This lever carries a soft paddle in a water pipe and works a timer in the dry case above. Take the pivot axis as datum.

The pivot is a 3 mm pin. The lever swings 5° each way. From 2.5 to 5.7 mm below the pivot it passes a 5.3 mm rubber sleeve and a ring of 6.1 mm bore; a slot in the case floor, 6.3 mm wide, guides it. A stop shaped for a 6 mm round meets it 19 to 27 mm below.

The paddle's hub is 15.5 mm wide and 5.5 mm thick, and runs from 37 to 58 mm below; it must never come off. A spring hook of 1.4 mm wire pulls with up to 55 N, 9.5 mm above. A 3.5 mm plunger crosses the lever's line 28 mm above and is lowered in from the top; its 7.2 mm nose pushes the lever with 7.9 N.

Worst water load: 55 N, 52 mm below. Pressure 31 bar. We build 30,000 a year.

The sleeve, ring and stop all call for a 6 mm round, so I start from stock rod in 304 stainless, which stands in water without plating.

The lowest 17 mm is pressed to 11.8 × 2.4 mm and pierced by a 4 mm hole. Plastic moulded through the hole locks the paddle, and the flat stops it turning. The flat's top is the weakest section: 55 N × 17 mm / 11.3 mm³ = 83 MPa, well within 304.

The pivot hole is reamed to 3.03 mm for a free fit on the pin. A groove 2 mm wide and 4.6 mm in diameter keeps the hook at its height.

The top is a fork, open upward so that the plunger can drop in. Its slot is 4.2 mm wide and 7 mm deep from the end at 31.5 mm, which leaves 1.75 mm under the plunger. The two prongs take the nose's push.

The model, in CadQuery:

```python
"""Stem."""

import cadquery as cq

STEM_D, STEM_END, STEM_TOP, STEM_CHAMFER = 6, -52, 31.5, 0.5
STEM_FLAT, KEY_D, KEY_AT = 17, 4, 7
FORK_W, FORK_DEPTH = 4.2, 7
HOOK_Z, HOOK_D, HOOK_W = 9.5, 4.6, 2
PIN_BORE = 3.03


def stem_blank():
    """A rod whose lower end is pressed flat and pierced, to key the paddle."""
    flat, shoulder = (1.96 * STEM_D, 0.4 * STEM_D), STEM_END + STEM_FLAT + 1.2 * STEM_D
    neck = (
        cq.Workplane("XY", origin=(0, 0, STEM_END + STEM_FLAT))
        .rect(*flat)
        .workplane(offset=1.2 * STEM_D)
        .circle(STEM_D / 2)
        .loft()
    )
    paddle_end = cq.Workplane("XY", origin=(0, 0, STEM_END)).rect(*flat).extrude(STEM_FLAT)
    rod = cq.Workplane("XY", origin=(0, 0, shoulder)).circle(STEM_D / 2).extrude(STEM_TOP - shoulder)
    key_hole = (
        cq.Workplane("XZ", origin=(0, 0, STEM_END + KEY_AT))
        .circle(KEY_D / 2)
        .extrude(STEM_D / 2, both=True)
    )
    return neck.union(paddle_end).union(rod).cut(key_hole)


pin_bore = cq.Workplane("YZ").circle(PIN_BORE / 2).extrude(STEM_D, both=True)

# groove for the spring's hook
groove = (
    cq.Workplane("XY", origin=(0, 0, HOOK_Z))
    .circle(STEM_D)
    .circle(HOOK_D / 2)
    .extrude(HOOK_W / 2, both=True)
)

fork = (
    cq.Workplane("XY", origin=(0, 0, STEM_TOP))
    .rect(FORK_W, 2 * STEM_D)
    .extrude(-FORK_DEPTH)
)

result = (
    stem_blank()
    .faces(">Z")
    .edges()
    .chamfer(STEM_CHAMFER)
    .cut(pin_bore)
    .cut(groove)
    .cut(fork)
)
```
